- Drives the electromagnet that shakes a feeder track: about 700 ampere-turns at the peak, across a 0.9 mm air gap.
- Supply: 220 V, 50 Hz, continuous, at most 30 VA. The core's centre leg is 11 x 20 mm and should stay under 1.5 T.
- Datum: centre of the bobbin. Its tube is 13.4 x 22.4 mm outside with 0.9 mm corners. There is 28.1 mm between the flanges at the tube, and the flanges measure 32.4 x 41.4 mm.
- A 0.3 mm insulating wrap goes round the outside, within the flanges. A thermal fuse 2.3 mm thick, opening at 130 °C, lies on one of the wider-spaced flanks. Epoxy encloses it all, its face 22.5 mm from the datum on that side.
- Shaken 100 times a second in a dry hall.
- 1,500 a year.

On a fixed voltage, the turns set both the core's field and the current. I wind 4,600 turns: 220 V / (4.44 x 50 Hz x 4,600 x 220 mm²) gives 0.98 T in the centre leg, under the 1.5 T limit. I expect about 0.11 A, to be measured on the finished magnet. That makes 24 VA and 0.11 x 1.41 x 4,600 = 710 ampere-turns at the peak.

The wire is enamelled copper, 0.19 mm, at 0.11 A / 0.028 mm² = 3.9 A/mm². With enamel it is about 0.21 mm, so 133 turns fit in a 28.1 mm layer. The 35 layers need 7.35 mm, and I allow 7.5 mm. Wire of 0.25 mm would stack over 10 mm deep, past the flanges' 9.5 mm.

The winding is thus 28.4 x 37.4 mm outside, its corners rounded to 8.4 mm as the layers build up round the tube. Over the wrap and fuse, 1.2 mm of epoxy remains. Varnish bonds the turns, so that vibration can't rub the enamel through.

The part in build123d (millimetres):

```python
"""Coil."""

from build123d import *

LEG = 5.5
STACK = 20
BOBBIN_L = 30
BOBBIN_WALL = 0.9
BOBBIN_PLAY = 0.3
FLANGE_T = 0.8
FLANGE_TAPER = 0.15
COIL_BUILD = 7.5
EYE = (2 * (LEG + BOBBIN_PLAY), STACK + 2 * BOBBIN_PLAY)


def round_eye(build):
    """Sizes of the outline that lies so far outside the bobbin's tube."""
    r = BOBBIN_WALL + build
    return EYE[0] + 2 * r, EYE[1] + 2 * r, r


inside = 0
outside = COIL_BUILD

with BuildPart() as layers:
    with BuildSketch():
        RectangleRounded(*round_eye(outside))
        RectangleRounded(*round_eye(inside), mode=Mode.SUBTRACT)
    extrude(amount=BOBBIN_L / 2 - FLANGE_T - FLANGE_TAPER, both=True)

result = layers.part
```
